A plastic nose cover of about 3 kg hangs on two of these, one inside each side, and comes off forward for service. The fitter reaches the screws only from behind the cross wall, and can't get a hand to the front of it.

Datum: x back, y outward from the centre line, z from the screws' middle height. The cross wall is 8 mm thick, with its front face at x 396 and holes for M6 at y 350, z ±55. The cover's ABS side is free for bonding from x 178 to 208. Its inner face lies at y 393.5 at the first and 395.1 at the second. From about x 209 back, a steel skirt has its inner face at y 395 and must not be touched.

Someone leaning on the cover adds 200 N. The area is dry. 600 a year.

The two faces to join lie nearly 190 mm apart and almost square to each other, so one strip with two bends links them. It is 3 mm S235, 160 mm high, laser cut and bent at 3 mm inside radius.

The front 20 mm is the bonding pad. It follows the cover's 3 degree taper, so the glue film stays even. Its 20 × 160 mm carry 200 N at 0.06 MPa.

From the pad the arm slants inward, from y 394.6 to 374 at the wall, and so draws away from the skirt. With a pad over all the free 30 mm and the bend at x 208, the gap would start at only about 0.1 mm at the lower edge. Paint and the bends' tolerance use that up, and the stay could touch the skirt. So the pad ends and bends at x 198, which leaves a gap of about 1.6 mm. The fit is still to be checked on the first cover. At the wall the arm turns in as a flange that lies flat on the wall.

No one can hold a nut in front, so two 8.7 mm holes in the flange take pressed-in M6 nuts. The screws come through from behind, and the stay leaves with the cover. Standing 110 mm apart, they also keep the cover from tipping. The steel is zinc plated.

The model, in OpenSCAD:

```openscad
// Cover stay. Bonded inside the cover's side and screwed from behind the cross wall.

$fn = 96;
eps = 0.01;

CLINCH_6 = [8.7, 11, 4];  // self-clinching nut: hole, body and height

BULKHEAD_X = 396;
HALF = 400;  // half of the body's width
COVER_WALL = 3.5;
COVER_DRAFT = 3;  // of the sides and the top
COVER_X = 235;
STAY_H = 160;
STAY_T = 3;
STAY_PAD = [178, 198];  // ends 10 short of the free face, so that the arm clears the skirt
STAY_Y = [374, 336];
STAY_SCREWS = [for (z = [-55, 55]) [350, z]];  // y, z

// The unit normal to the left of a direction.
function left(v) = [-v.y, v.x] / norm(v);

// The polyline that runs at a gap to the left of this one.
function beside(points, gap) =
    let (n = len(points) - 1)
    [for (i = [0 : n])
        let (
            j = max(i, 1),
            k = min(i, n - 1),
            a = left(points[j] - points[j - 1]),
            b = left(points[k + 1] - points[k])
        )
        points[i] + (a + b) * gap / (1 + a * b)];

// A polyline that turns left at every corner, with its corners rounded.
function rounded_line(points, r) =
    let (n = len(points) - 1, centres = beside(points, r))
    [
        points[0],
        for (i = [1 : n - 1])
            let (
                a = left(points[i] - points[i - 1]),
                b = left(points[i + 1] - points[i]),
                start = atan2(-a.y, -a.x),
                turn = acos(a * b),
                steps = ceil($fn * turn / 360)
            )
            for (s = [0 : steps])
                let (angle = start + turn * s / steps)
                centres[i] + r * [cos(angle), sin(angle)],
        points[n]
    ];

// The section of a bent sheet: one face follows the points, the metal lies to their left; r is the inside radius.
module bent(points, t, r) {
    outer = rounded_line(points, r + t);
    inner = rounded_line(beside(points, t), r);
    polygon(concat(outer, [for (i = [len(inner) - 1 : -1 : 0]) inner[i]]));
}

// y of the cover's drafted side.
function cover_side(x, half = HALF) = half - (COVER_X - x) * tan(COVER_DRAFT);

pad = [for (x = STAY_PAD) [x, cover_side(x, HALF - COVER_WALL)]];

module stay() {
    difference() {
        linear_extrude(height = STAY_H, center = true)
            bent([[BULKHEAD_X, STAY_Y[1]], [BULKHEAD_X, STAY_Y[0]], pad[1], pad[0]], STAY_T, STAY_T);
        for (p = STAY_SCREWS)
            translate([BULKHEAD_X - STAY_T - eps, p[0], p[1]])
                rotate([0, 90, 0])
                    cylinder(d = CLINCH_6[0], h = STAY_T + 2 * eps);
    }
}

stay();
```
